- A mower's hand throttle is fixed to a hollow rail, folded from 3.04 mm sheet and open at the bottom. One M6 screw passes through both walls of the rail into the throttle's housing.
- This part keeps the screw from pulling the two walls together.
- Datum: the screw's axis. The inner faces of the walls are 21.92 mm apart.
- The inner wall ends 11 mm below the axis; the underside of the rail's top is 14 mm above it.
- The part is slipped in from below, after the rail has been painted.
- Load: the screw's clamping force only.
- Outdoors, with rain running through the rail.
- 600 a year.

The screw needs something solid between the walls; otherwise tightening it bends the sheet and never clamps the throttle firmly. A plain sleeve is enough.

It is turned and parted from 11SMnPb30 bar, which breaks its chips short and suits an automatic lathe, then zinc plated against the rain.

The length is 21.62 mm, 0.3 mm less than the gap. It slides in between coated walls, and the screw closes the last 0.3 mm by springing the sheet. The 6.6 mm bore clears the M6 thread. With a 12 mm outside diameter the wall is 2.7 mm thick and the end faces bear on about 64 mm² of sheet. The sleeve then reaches 6 mm below the axis, well inside the 11 mm of wall. Outer edges are chamfered 0.4 mm, so they don't scrape the paint as it goes in.

The part in build123d (millimetres):

```python
"""Throttle spacer."""

from build123d import *

T_SIDE = 3.04
CLEAR = {3: 3.4, 4: 4.5, 6: 6.6, 8: 9, 10: 11, 12: 13}
FOLD_W = 28
THROTTLE_SPACER = (CLEAR[6], 12, FOLD_W - 2 * T_SIDE - 0.3)
UP = (Align.CENTER, Align.CENTER, Align.MIN)


def make_sleeve(bore, d, length):
    with BuildPart() as sleeve:
        Cylinder(d / 2, length, align=UP)
        chamfer(sleeve.edges().filter_by(GeomType.CIRCLE), 0.4)
        Hole(bore / 2)
    return sleeve.part


result = make_sleeve(*THROTTLE_SPACER)
```
